Eight rollers, 45° apart and sweeping a 23.5 mm radius, squeeze a silicone tube against this block in a dispensing pump; three must pinch at every angle, with a 2.6 mm gap. From the rotor's axis and the pump's front face, the tube lies 14 mm back, and two 5.95 mm vertical rods with M3 threads in their ends finish 26 mm below the axis, 22.5 mm to each side and 33.5 mm back; they pull the block up with at most 254 N at that gap, raise it 1.1 mm for thinner tube and lower it 9.3 mm to free the tube. Room ends 9 mm above the axis, 50 mm below, 42.5 mm left, 36.5 mm right and 29 mm back, where a bay 58 mm wide, from 21.5 to 43 mm below the axis, goes on to 40 mm, with a 7 mm hole down through its floor under each rod; leaks must run out in front, and 300 are needed a year.

Three rollers at 45° need at least 3 × 45 = 135° of track, so the arc spans 136°. Its radius is 23.5 + 2.6 = 26.1 mm. Beyond the arc the sides flare along their tangents, so each roller takes up and releases the tube gradually.

The block is milled from 6061-T6, which lets one cutter pass finish the whole track, and hard anodised because the tube rubs on it.

A tongue 56 mm wide and 10 mm thick reaches back to the rods. Seats 6 mm wide and 3 mm deep locate their ends, and 3.4 mm holes pass the screws from below. The tube pushes 19.5 mm ahead of the rods, so the tongue bends: 254 × 19.5 / (44 × 10² / 6) = 7 MPa, with the seats taken off its width. Its top stands 3.1 mm above the track's lowest line and dams it, so a leak runs forward.

The block's top is 7.6 mm above the axis, which leaves 0.3 mm when it is raised for thin tube.

The part in FreeCAD (millimetres):

```python
"""Pressure block. z is up from the pump's underside, 50 below the rotor's axis; y runs back from the pump's front face."""

import FreeCAD as App
import Part
from FreeCAD import Vector
from math import cos, radians, sin, tan

WIDTH = 85
SIDE = WIDTH / 2
RECESS_X = 36.5  # right end of the block's room
NOTCH_Y = 29
EDGE_BREAK = 0.3
AXIS_Z = 50
FLARE = 22
ROLLER_D = 10
PITCH_R = 18.5
GAP = 2.6  # 0.81 of the tube's two 1.6 walls; raising the block takes it down to 1.5 at the track's lowest line, for tube of 0.92 wall
TRACK_R = PITCH_R + ROLLER_D / 2 + GAP
ROD_X = 22.5
ROD_Y = 33.5
ROD_BUSH = (6, 7, 10)
ROD_SEAT = 3
BLOCK_ZS, BLOCK_BACK, BLOCK_PLAY = (12, 57.6), NOTCH_Y - 0.4, 0.4
TONGUE_W, TONGUE_ZS, TONGUE_BACK = 56, (17, 27), 39
CORNER_R = 3.2
BOTH = (-1, 1)
DOWN = Vector(0, 0, -1)


def drill(shape, places, d, depth):
    return shape.cut([Part.makeCylinder(d / 2, depth, p, DOWN) for p in places])


def u_shape(radius, top):
    """A circle round the rotor that flares out along its tangents up to a height."""
    x, z = radius * cos(radians(FLARE)), AXIS_Z - radius * sin(radians(FLARE))
    wide = x + (top - z) * tan(radians(FLARE))
    arc = Part.Arc(Vector(-x, 0, z), Vector(0, 0, AXIS_Z - radius), Vector(x, 0, z)).toShape()
    flare = Part.makePolygon([Vector(x, 0, z), Vector(wide, 0, top), Vector(-wide, 0, top), Vector(-x, 0, z)])
    return Part.Face(Part.Wire([arc] + flare.Edges))


left, right = -SIDE, RECESS_X - BLOCK_PLAY
bottom, top = BLOCK_ZS
outline = [
    (left + 4, bottom),
    (right - 4, bottom),
    (right, bottom + 4),
    (right, top - EDGE_BREAK),
    (right - EDGE_BREAK, top),
    (left + EDGE_BREAK, top),
    (left, top - EDGE_BREAK),
    (left, bottom + 4),
    (left + 4, bottom),
]
depth = Vector(0, BLOCK_BACK, 0)
block = Part.Face(Part.makePolygon([Vector(x, 0, z) for x, z in outline])).extrude(depth)
block = block.cut(u_shape(TRACK_R, top).extrude(depth))

# the mouth of the track
mouth = [
    e for e in block.Edges
    if e.BoundBox.YLength > 1
    and abs(e.CenterOfMass.z - top) < 0.01
    and abs(abs(e.CenterOfMass.x) - (TRACK_R + 5)) < 1
]
block = block.makeFillet(2, mouth)

tongue = Part.makeBox(
    TONGUE_W, TONGUE_BACK - BLOCK_BACK, TONGUE_ZS[1] - TONGUE_ZS[0],
    Vector(-TONGUE_W / 2, BLOCK_BACK, TONGUE_ZS[0]),
)
tongue = tongue.makeFillet(CORNER_R, [e for e in tongue.Edges if e.BoundBox.YLength > 1])
block = block.fuse(tongue)  # it dams the track, so that a leak runs out at the front

rods = [Vector(s * ROD_X, ROD_Y, TONGUE_ZS[1]) for s in BOTH]
block = drill(block, rods, ROD_BUSH[0], ROD_SEAT)
block = drill(block, rods, 3.4, 12)

result = block
Part.show(result)
```
